Job: join a drone's motor to the end of its arm, level and firmly, yet so that it can be taken off. 360 a year.

Datum: the point where the rotor's upright axis crosses the arm's axis. The arm is a 40 mm tube that ends 54 mm short of it. Two half-round straps, 8 mm wide, come up from below at 58 and 89 mm from the datum, with M3 threads 24.5 mm either side of the tube's axis.

The motor sits on a round plate of 106 mm, whose underside is 12 mm above the arm's axis. The plate has four M3 clearance holes on a 96 mm circle, at 45° to the arm, and is open between its spokes. Three motor leads leave the motor above the plate, about 29 mm over the arm's axis, and go down into a slot of 24 x 13 mm in the tube's top, centred 73.5 mm from the datum.

The rotor lifts 170 N at most, with 6 N m about its axis.

I make ring and saddle one piece, so there is one joint less between motor and arm. It is milled from 6061.

The ring matches the plate, 106 mm outside, with an 84 mm bore that saves weight. It is 6 mm thick and has four M3 threads. The lift bends it most at the two threads nearest the saddle, 34 mm from the rotor's axis, where 26 mm of width is left: 170 x 34 / (26 x 6² / 6) = 37 MPa. A 5 mm blend underneath, where the ring meets the saddle, keeps the step from being sharp.

The saddle is 39 mm long, which covers both straps, and has a 3.5 mm wall over the tube. It stops 0.5 mm above the tube's axis, so the screws pull on the tube before the halves can meet. Between the straps it is cut away up to 8 mm above the axis, since nothing clamps there. A slot through its top, the same as the tube's, passes the leads down into the arm.

The model, in CadQuery:

```python
"""Motor mount."""

import math
import cadquery as cq

SIDES = (-1, 1)
CLEAR = {3: 3.4, 4: 4.5, 5: 5.5, 6: 6.6}
MOTOR_R = 829
ARM_D = 40
ARM_END = 775
LEAD_SLOT_W = 13
CLAMP_R, CLAMP_LUG, CLAMP_SPLIT = 23.5, 13, 1
SADDLE_W, SADDLE_L, SADDLE_FILLET = 57, 39, 4.2
STRAP_T, STRAP_SCREW_Y = 8, 24.5
SADDLE_END = ARM_END - MOTOR_R
STRAP_X = (SADDLE_END - STRAP_T / 2, SADDLE_END - SADDLE_L + STRAP_T / 2)
SADDLE_MID = SADDLE_END - SADDLE_L / 2
SADDLE_RELIEF, SADDLE_RECESS = 8, 3
MOTOR_SLOT_L = 24
PAD_D, PAD_BORE, PAD_Z, PAD_T, PAD_FILLET = 106, 84, 6, 6, 8
PAD_SCREW_R = 48
NECK_WALL, NECK_BLEND = 1.5, 5  # under the pad, where it meets the saddle


def polar(r, angle):
    return r * math.cos(math.radians(angle)), r * math.sin(math.radians(angle))


PAD_HOLES = [polar(PAD_SCREW_R, 45 + 90 * k) for k in range(4)]
STRAP_HOLES = [(x, s * STRAP_SCREW_Y) for x in STRAP_X for s in SIDES]


def clamp_half(width, length, corner):
    """Half of a split clamp round the arm tube, with a screw lug on each side."""
    plane = cq.Workplane("YZ", origin=(SADDLE_END, 0, 0))
    clamp = (
        plane.circle(CLAMP_R).extrude(-length)
        .union(plane.rect(width, 2 * CLAMP_LUG).extrude(-length))
        .edges("|X")
        .filter(lambda e: abs(e.Center().y) < CLAMP_R and abs(abs(e.Center().z) - CLAMP_LUG) < 0.01)
        .fillet(corner)
    )
    below = (
        cq.Workplane("XY", origin=(SADDLE_END - length / 2, 0, CLAMP_SPLIT / 2))
        .rect(2 * length, 2 * width)
        .extrude(-width)
    )
    return clamp.cut(plane.circle(ARM_D / 2).extrude(-length)).cut(below)


pad_plane = cq.Workplane("XY", origin=(0, 0, CLAMP_SPLIT / 2))
pad_height = PAD_Z + PAD_T - CLAMP_SPLIT / 2
pad = (
    pad_plane.circle(PAD_D / 2).extrude(pad_height)
    .union(pad_plane.center(SADDLE_END / 2, 0).rect(-SADDLE_END, SADDLE_W).extrude(pad_height))
    .edges("|Z")
    .filter(lambda e: SADDLE_END + 1 < e.Center().x < 0)
    .fillet(PAD_FILLET)
    .cut(pad_plane.circle(PAD_BORE / 2).extrude(pad_height))
)
under_pad = (
    cq.Workplane("XY", origin=(SADDLE_END + NECK_WALL, 0, PAD_Z - PAD_D))
    .box(2 * PAD_D, 2 * PAD_D, PAD_D, centered=(False, True, False))
    .edges("|Y")
    .fillet(NECK_BLEND)
)
mount = pad.cut(under_pad).union(clamp_half(SADDLE_W, SADDLE_L, SADDLE_FILLET))

saddle_plane = cq.Workplane("XY", origin=(SADDLE_MID, 0, 0))
relief = saddle_plane.rect(SADDLE_L - 2 * STRAP_T, SADDLE_W).extrude(SADDLE_RELIEF)
lead_slot = saddle_plane.slot2D(MOTOR_SLOT_L, LEAD_SLOT_W).extrude(2 * CLAMP_R)
recesses = (
    saddle_plane.pushPoints([(0, s * (SADDLE_W / 2 + SADDLE_RECESS)) for s in SIDES])
    .rect(SADDLE_L - 2 * STRAP_T, 4 * SADDLE_RECESS)
    .extrude(2 * CLAMP_R)
    .edges("|Z")
    .fillet(SADDLE_RECESS + 0.2)
)
mount = mount.cut(relief).cut(lead_slot).cut(recesses)

strap_screws = cq.Workplane("XY").pushPoints(STRAP_HOLES).circle(CLEAR[3] / 2).extrude(2 * CLAMP_R)
pad_screws = cq.Workplane("XY").pushPoints(PAD_HOLES).circle(3 / 2).extrude(2 * CLAMP_R)

result = mount.cut(strap_screws).cut(pad_screws)
```
